The film former hangs between two posts, and this ear joins its left wing to the clamp on the left post. Take the clamp's M6 thumb screw as datum; the ear lies against the clamp's flat front face.

The wing is 1 mm stainless sheet, standing on edge toward the ear. Its outer face is 102 mm to the right of the screw. Its rear edge is 20 mm high, centred on the screw's height, and will be cut to meet the ear's front. The wing is not upright: 10 mm higher it stands 1.75 mm nearer the screw, and 10 mm lower as much farther away.

The complete former weighs about 0.8 kg, shared with a second ear on the right, and film slides down it under light tension. It must be possible to centre the former on the film. It comes off for washing, so the ear gets wet and meets food powder. 300 pieces a year.

A flat strip is enough, because it fits between the clamp's face and the wing's edge, which are parallel. It is laser-cut from 304, which welds to the stainless wing and stands washing.

The strip is 121 mm long and 20 mm high, so the weld can use the wing's full edge. Its square end passes the wing's inner face by about 2 mm at the bottom and 5 mm at the top, where the wing slopes away. That leaves a ledge for weld on both sides of the thin sheet.

The weight is small, but the free length is about 100 mm. At 3 mm the strip is 27 times as stiff flatwise as the same strip in the wing's 1 mm sheet, since stiffness grows with the cube of thickness.

A slot of 6.6 x 12.6 mm lets the former move 3 mm either way to centre it. The slot does not remember that setting once the screw is out, so refitting after washing has to be tested.

The part in OpenSCAD (millimetres):

```openscad
// Left ear, in the machine's coordinates: x to the right, y to the rear, z up.
// The thumb screw (knob) is at x = 8, z = 1025, and the clamp's front face at y = 36.

$fn = 96;

FILM_X = 145;
WEB = 170;
eps = 0.01;

function polar(r, angle, about = [0, 0]) = about + r * [cos(angle), sin(angle)];

module oblong(u0, u1, v0, v1, r) {
    offset(r) offset(delta = -r)
        translate([u0, v0]) square([u1 - u0, v1 - v0]);
}

// Extrudes a section, drawn in (x, z), from a to b along y.
module prism_y(a, b) {
    translate([0, b, 0]) rotate([90, 0, 0])
        linear_extrude(b - a) children();
}

GUIDE_AT = [9, 1315];
GUIDE_D = 10;  // rod that lays the film on the former
POST_X = [-14, 264];
POST_Y = 48;
EAR_Z = 1025;
STRAP_W = 20;
STRAP_T = 3;
CLAMP_Y = POST_Y - 12;  // front of the post clamps
CLAMP_OFFSET = 22;  // post to knob
KNOB_X = [POST_X[0] + CLAMP_OFFSET, POST_X[1] - CLAMP_OFFSET];
FORMER_Z = [903, 1300];
FORMER_LEAN = 14.8;
NOSE_W = 16;
FILM_KINK = polar(GUIDE_D / 2, -FORMER_LEAN, GUIDE_AT);
FORMER_L = (FILM_KINK[1] - FORMER_Z[0]) / cos(FORMER_LEAN);

// Place along the former's film face, which runs down from 0 at the kink.
function former_z(y, z) =
    (y - FILM_KINK[0]) * sin(FORMER_LEAN) + (z - FILM_KINK[1]) * cos(FORMER_LEAN);

// Half the width of the folded web at a place on its wings.
function wing_x(y, z) = WEB / 2 + former_z(y, z) * (WEB - NOSE_W) / 2 / FORMER_L;

module knob_slot(x, z) {
    prism_y(CLAMP_Y - STRAP_T - eps, CLAMP_Y + eps)
        hull()
            for (dx = [-3, 3])
                translate([x + dx, z]) circle(r = 3.3);
}

side = -1;

knob = KNOB_X[side > 0 ? 1 : 0];
inner = FILM_X + side * (wing_x(CLAMP_Y - STRAP_T, EAR_Z) - 5);

difference() {
    prism_y(CLAMP_Y - STRAP_T, CLAMP_Y)
        oblong(knob + side * 14, inner, EAR_Z - STRAP_W / 2, EAR_Z + STRAP_W / 2, 1);
    knob_slot(knob, EAR_Z);
}
```
